A valve actuator has a loose lock pin that is used only when the air fails. The rest of the time it must hang on the yoke, in sight, easy to lift out and tied on by a chain.

The yoke offers a flat upright side with two M6 threads, one 20 mm below the other. The screws have hexagon heads, 10 mm across flats.

The pin hangs upright. Its shank is 75 mm long and tapers up to 13.5 mm under a collar of 22 mm. It should hang free of the yoke and the screws. The chain's end link is of 2 mm wire and needs a hole of its own.

The load is the pin's weight and a tug on the chain. Rain and vibration are normal. Make it for 300 actuators a year.

With so little load, the holder can be a plain angle of 3 mm stainless 304, laser cut and bent once, without paint.

The upright leg is 50 mm high and 50 mm wide. Its two 6.6 mm holes lie 20 and 40 mm below the shelf's top, clear of the bend.

The shelf reaches 31 mm out. A 14 mm hole lets the pin's shank through and stops its collar. The hole's centre is 20 mm from the yoke, so the collar lies on flat metal, 2 mm beyond the bend, and ends level with the shelf's edge.

Sideways the hole is 27 mm from the line of the screws. The hanging shank therefore doesn't cover their heads, and a spanner reaches them. A 6 mm hole on the other side of the shelf takes the chain. The free corners are rounded by 3 mm.

The model, in FreeCAD:

```python
"""Pin holder."""

import FreeCAD as App
import Part
from FreeCAD import Vector

CLEAR = {6: 6.6, 8: 9, 12: 13.5, 16: 17.5}  # clearance holes, ISO 273
SHEET_T, BEND_R = 3, 4
HOLDER_W = 50
HOLDER_H = 50
HOLDER_REACH = 31
HOLDER_PIN, HOLDER_CHAIN_HOLE, HOLDER_HOLE_D, HOLDER_SCREWS = (20, -12), (25, 18), (14, 6), [(15, -20), (15, -40)]


def edges_at(shape, points):
    """The straight edges of shape that have their midpoints at points."""
    return [e for e in shape.Edges if any(e.CenterOfMass.distanceToPoint(p) < 1e-4 for p in points)]


def bent_angle(reach, drop, width):
    """A flat leg along +x on z = 0, bent down at x = reach."""
    outline = [(0, 0), (reach - SHEET_T, 0), (reach - SHEET_T, SHEET_T - drop), (reach, SHEET_T - drop), (reach, SHEET_T), (0, SHEET_T), (0, 0)]
    profile = Part.makePolygon([Vector(x, -width / 2, z) for x, z in outline])
    angle = Part.Face(profile).extrude(Vector(0, width, 0))
    angle = angle.makeFillet(BEND_R, edges_at(angle, [Vector(reach - SHEET_T, 0, 0)]))
    angle = angle.makeFillet(BEND_R + SHEET_T, edges_at(angle, [Vector(reach, 0, SHEET_T)]))
    corners = []
    for y in (-width / 2, width / 2):
        corners.append(Vector(0, y, SHEET_T / 2))
        corners.append(Vector(reach - SHEET_T / 2, y, SHEET_T - drop))
    return angle.makeFillet(SHEET_T, edges_at(angle, corners))


holder = (
    bent_angle(HOLDER_REACH, HOLDER_H, HOLDER_W)
    .rotated(Vector(0, 0, 0), Vector(0, 0, 1), 180)
    .translated(Vector(HOLDER_REACH, 0, -SHEET_T))
)
for (x, y), d in zip((HOLDER_PIN, HOLDER_CHAIN_HOLE), HOLDER_HOLE_D):
    holder = holder.cut(Part.makeCylinder(d / 2, SHEET_T, Vector(x, y, -SHEET_T)))
for y, z in HOLDER_SCREWS:
    holder = holder.cut(Part.makeCylinder(CLEAR[6] / 2, SHEET_T, Vector(0, y, z), Vector(1, 0, 0)))

result = holder
Part.show(result)
```
